Four loose tubes, each 45.8 mm long with a 37.8 mm bore, hang in a row on this bar under a pool cleaner, at a pitch of 46.2 mm. The bar spans two plastic side walls, whose inner faces are 185.4 mm and outer faces 191 mm apart, each with an 11.3 mm hole; a wheel turns 4 mm outside each wall. We need 80,000 a year for chlorinated water, put in from one side, and strong enough that someone may pick the cleaner up by the middle of the bar, with 20 N.

Twenty newtons in the middle make a bending moment of 930 N mm (20 x 185.4 / 4). A solid 11 mm bar would carry it, but would cool slowly and sink in the mould. A cross of 2.5 mm webs, 10.9 mm over its arms, sees about 19 MPa, well within what acetal bears for a short lift. It parts along its axis, without side cores.

Thin discs, 11 mm across, stand in the middle of each tube's place and tie the webs together.

At one end a 15 mm head stops on the wall, and a round seat behind it is 0.08 mm larger than the hole, so it presses in. The other end is round in the outer half of the wall and has an 8 mm groove for an E-clip just outside. The head stands out 2 mm and the tip less than 3 mm, so both clear the wheels.

The part in CadQuery (millimetres):

```python
"""Roller bar. A cross-ribbed bar, round where the side walls hold it: the seat behind its head is pressed into one, and an E-clip keeps it in the other."""

import math
import cadquery as cq

WALL = 2.5
RIB = 2.0
PLAY = 0.3  # of the bar in the walls' holes, on the diameter
LEAD = 0.6  # lead-in of bores and seats
HALF_W = 95.5
SKIRT_X = 92.7
ROLLER_PITCH = 46.2
BAR_D = 11
BAR_HEAD_D, BAR_GRIP, BAR_TIP = 15, 0.08, 1.6
CLIP_GROOVE = 8
CLIP_T = 1


def slope(length, angle):
    return abs(length) * math.tan(math.radians(angle))


def both_sides(half):
    """The corners of a symmetric outline, from those on one side."""
    return half + [(-u, v) for u, v in half[::-1]]


def rod(d, x0, x1):
    """A round pin along x."""
    return cq.Workplane("YZ", origin=(x0, 0, 0)).circle(d / 2).extrude(x1 - x0)


def cross(d, x0, x1):
    """A cross-shaped length of shaft along x."""
    web, tip = WALL / 2, WALL / 2 - slope(d / 2, 1.5)
    arms = both_sides([(tip, d), (web, web), (d, web), (d, -web), (web, -web), (tip, -d)])
    return cq.Workplane("YZ", origin=(x0, 0, 0)).polyline(arms).close().extrude(x1 - x0).intersect(rod(d, x0, x1))


def disc(d, x0, x1):
    """A collar on such a shaft, drafted both ways from the parting."""
    lean = slope(d, 1)
    sides = [(x0, 0), (x0 + lean, d), (x1 - lean, d), (x1, 0), (x1 - lean, -d), (x0 + lean, -d)]
    return rod(d, x0, x1).intersect(cq.Workplane("XZ").polyline(sides).close().extrude(d, both=True))


def turned(profile):
    """A profile (x, radius) revolved about the x axis."""
    return cq.Workplane("XY").polyline(profile).close().revolve(360, (0, 0, 0), (1, 0, 0))


BAR_CLIP_X = HALF_W + 0.1

r, seat, groove_end = BAR_D / 2, BAR_D + PLAY + BAR_GRIP, BAR_CLIP_X + CLIP_T + 0.05

bar = cross(BAR_D - 0.1, -HALF_W, HALF_W - 1)
bar = bar.union(disc(BAR_HEAD_D, -HALF_W - RIB, -HALF_W))
bar = bar.union(
    turned(
        [
            (-HALF_W - 1, 0),
            (-HALF_W - 1, seat / 2),
            (-SKIRT_X - LEAD, seat / 2),
            (-SKIRT_X, seat / 2 - slope(LEAD, 30)),
            (-SKIRT_X, 0),
        ]
    )
)
for x in (-1.5, -0.5, 0.5, 1.5):
    bar = bar.union(disc(BAR_D, x * ROLLER_PITCH - WALL / 2, x * ROLLER_PITCH + WALL / 2))

journal = [(HALF_W - 1.6, 0), (HALF_W - 1.4, r), (BAR_CLIP_X, r), (BAR_CLIP_X, CLIP_GROOVE / 2), (groove_end, CLIP_GROOVE / 2), (groove_end, r)]
tip = [(groove_end + BAR_TIP - LEAD, r), (groove_end + BAR_TIP, r - LEAD), (groove_end + BAR_TIP + 0.1, 0)]
bar = bar.union(turned(journal + tip))

result = bar
```
